This plate is the floor of a six-rotor drone's centre frame, 35 mm below a parallel plate; 300 are needed a year. From its centre, x forward, it takes M3 fork screws at radii 120 and 140 mm, 17 mm either side of arms at 30° and every 60° onward (legs share those at 90° and 270°); M3 standoffs at (±150, ±39), (±97, 0), (±29, ±50); 5.4 mm press nuts at (±50, ±103); M4 camera posts at (113 and 133, ±18); an M6 aerial at (155, 0); a 15 × 28 mm socket at (−143, −11), its M3 screws 19 mm either side in y; and a 2 mm door cam needing 40 mm along y at (−162.6, 11). Four foam pads for the battery pack, 50 mm along x and 18 mm along y, stick to its underside at (±75, ±47). Each arm lifts 41 N at 650 mm, a 3.6 kg pack and 1 kg camera hang below in 5 g landings, fingers touch the edges, and the outer corners of the surround, whose wall is 2 mm thick, lie at (±174, ±51), (±144, ±51), (±114, ±102), (±44, ±119), (±31, ±150).

The plate has to tie many fixed points together in one plane, so I cut it from flat 7075-T6 by laser. Each arm's lift makes 41 N × 0.52 m = 21 N m at its screws. The two plates carry that as a pull and a push of about 570 N, which is light work for 3 mm sheet; the hung pack and the legs also bend it. At about 87 HRB, though, this alloy is too hard for common steel press nuts, which bite only into sheet up to about 80 HRB. So the four that carry the pack's tray are the hardened stainless kind made for stainless sheet, good to about 90 HRB, which press into the same 5.4 mm holes.

The outline follows the surround with a gap all round. Material comes out where no fixing needs it: an 88 mm hole in the centre, two 34 × 76 mm openings beside it, a smaller one beyond each and four windows between the arms. Webs remain around every screw.

Hands reach the edges at the hinges and at the battery socket, so outline and openings get a 0.3 mm chamfer. The round screw holes stay plain. The cam's slot is 3 mm wide, close enough for the plate to back the cam when the pack pushes on the door.

The model, in build123d:

```python
"""Lower plate."""

import math
from build123d import *

ARM_ANGLES = [30 + 60 * k for k in range(6)]
PIVOT_R = 163
RIM = [(174, 51), (144, 51), (114, 102), (44, 119), (31, 150)]
RIM_ROUND = 7
LOWER_T = 3
EDGE_BREAK = 0.3  # on the lower plate, which fingers reach at the hinges and at the pack's plug
PLATE_INSET = 3.8  # from the surround's outside: 2 of wall and 1.8 of gap
PILLAR_AT = (150, 39)  # out of the driver's way to the pivot screws
WINDOW = [(68, -10), (106, -10), (106, 10), (68, 10)]  # between two arms
WINDOW_ANGLES = [60, 120, 240, 300]
TRAY_SCREW_AT, CLINCH_HOLE = (50, 103), 5.4  # for M4 press nuts of hardened stainless steel; common ones don't bite into 7075-T6
CAM_SLOT_AT, CAM_SLOT = (-162.6, 11), (40, 3)  # the lower plate backs the cam against the pack's thrust
PAYLOAD_X = 123
PAYLOAD_POST_GRID = (20, 36)
FORK_SCREW_X = (-43, -23)
FORK_SCREW_Y = 17
INLET_AT = (-143, -11)
INLET_SIZE = (15, 28, 13)
INLET_SCREW_Y = 19
BOARD_SCREWS = [(97, 0), (-97, 0), (29, 50), (-29, 50), (-29, -50), (29, -50)]
BELLY_AERIAL_X = 155
M3_CLEAR = 3.4
M4_CLEAR = 4.5
M6_CLEAR = 6.6


def quartered(points):
    """A closed outline, or four copies of a place, from its first quarter."""
    half = [*points, *[(-x, y) for x, y in reversed(points)]]
    return half + [(-x, -y) for x, y in half]


def on_arm(angle, along, across):
    turn = math.radians(angle)
    return (along * math.cos(turn) - across * math.sin(turn), along * math.sin(turn) + across * math.cos(turn))


FORK_SCREWS = [on_arm(a, PIVOT_R + x, y) for a in ARM_ANGLES for x in FORK_SCREW_X for y in (-FORK_SCREW_Y, FORK_SCREW_Y)]
PLATE_SCREWS = FORK_SCREWS + quartered([PILLAR_AT])
PAYLOAD_POSTS = [(PAYLOAD_X + x / 2, y / 2) for x, y in quartered([PAYLOAD_POST_GRID])]


def outline(quarter, z, inset=0.0, radius=RIM_ROUND):
    """A body outline with rounded corners at height z, drawn in by inset."""
    with BuildSketch(Plane.XY.offset(z)) as plan:
        Polygon(*quartered(quarter), align=None)
        if inset:
            offset(amount=-inset, kind=Kind.INTERSECTION)
        fillet(plan.vertices(), max(radius - inset / 2, 3))
    return plan.sketch


with BuildSketch() as window:
    Polygon(*WINDOW, align=None)
    fillet(window.vertices(), 6)
socket_screws = [(INLET_AT[0], INLET_AT[1] + y) for y in (INLET_SCREW_Y, -INLET_SCREW_Y)]
with BuildPart() as plate:
    with BuildSketch():
        add(outline(RIM, 0, PLATE_INSET))
        with Locations([Rot(0, 0, a) for a in WINDOW_ANGLES]):
            add(window.sketch, mode=Mode.SUBTRACT)
        with Locations(CAM_SLOT_AT):
            SlotOverall(*CAM_SLOT, rotation=90, mode=Mode.SUBTRACT)
        with Locations(INLET_AT):
            RectangleRounded(INLET_SIZE[0] + 0.6, INLET_SIZE[1] + 0.6, 2, mode=Mode.SUBTRACT)
        with Locations((PAYLOAD_X, 0)):
            RectangleRounded(36, 22, 6, mode=Mode.SUBTRACT)
        Circle(44, mode=Mode.SUBTRACT)
        with GridLocations(144, 1, 2, 1):
            RectangleRounded(34, 76, 8, mode=Mode.SUBTRACT)
        with Locations((-119, 0)):
            RectangleRounded(22, 40, 6, mode=Mode.SUBTRACT)
    extrude(amount=LOWER_T)
    chamfer(plate.edges().filter_by(Plane.XY), EDGE_BREAK)
    with BuildSketch():
        for places, d in ((PLATE_SCREWS + BOARD_SCREWS + socket_screws, M3_CLEAR), (PAYLOAD_POSTS, M4_CLEAR),
                          (quartered([TRAY_SCREW_AT]), CLINCH_HOLE), ([(BELLY_AERIAL_X, 0)], M6_CLEAR)):
            with Locations(places):
                Circle(d / 2)
    extrude(amount=LOWER_T, mode=Mode.SUBTRACT)

result = plate.part
```
